In a small vehicle's steering gear, a pinion meshes with a toothed bar from below, and this piece presses on the bar's back so that the teeth do not rattle as things wear. The bar is ground steel, 19.96 mm across, and slides 36 mm each way at up to 118 mm/s. Above it the housing has an upright 14 mm bore, centred over the bar's axis; from 18 to 32 mm above that axis it becomes an M16 thread for an adjustable spring plunger. The plunger's pin is 7.5 mm across and pushes down with 45 to 98 N. Plain bushes beside the pinion carry the bar's working loads. Sixty a year.

Only the spring's push passes through this piece, so plastic will do, and PA12 slides on ground steel without marking it. The shape is a short plug with a saddle across its end. Turning it would need a second set-up for the saddle; printed in nylon powder, it comes out whole and needs no tool at sixty a year.

The plug is 13.6 mm across, so it moves freely in the 14 mm bore. Its saddle is 19.96 mm in diameter and touches the bar over about 73 degrees. With some 140 mm² of contact, 87 N from the plunger presses with only 0.6 MPa, which keeps wear slow.

The flat top lies 20 mm above the bar's axis, just inside the thread, where the plunger's pin reaches it with travel left to follow the wear. That leaves 10 mm of solid plastic under the pin.

The model, in CadQuery:

```python
"""Rack yoke."""

import cadquery as cq

RACK_D = 20
YOKE_BORE = 14
YOKE_TOP = 20


def make_rack_yoke():
    """Rides on the rack's back, over the pinion. An adjustable spring plunger presses it down, and so keeps the mesh shut as it wears."""
    rack = cq.Workplane("YZ").circle((RACK_D - 0.04) / 2).extrude(YOKE_BORE, both=True)
    return (
        cq.Workplane("XY", origin=(0, 0, 8))
        .circle(YOKE_BORE / 2 - 0.2)
        .extrude(YOKE_TOP - 8)
        .faces(">Z")
        .chamfer(0.5)
        .cut(rack)
    )


result = make_rack_yoke()
```
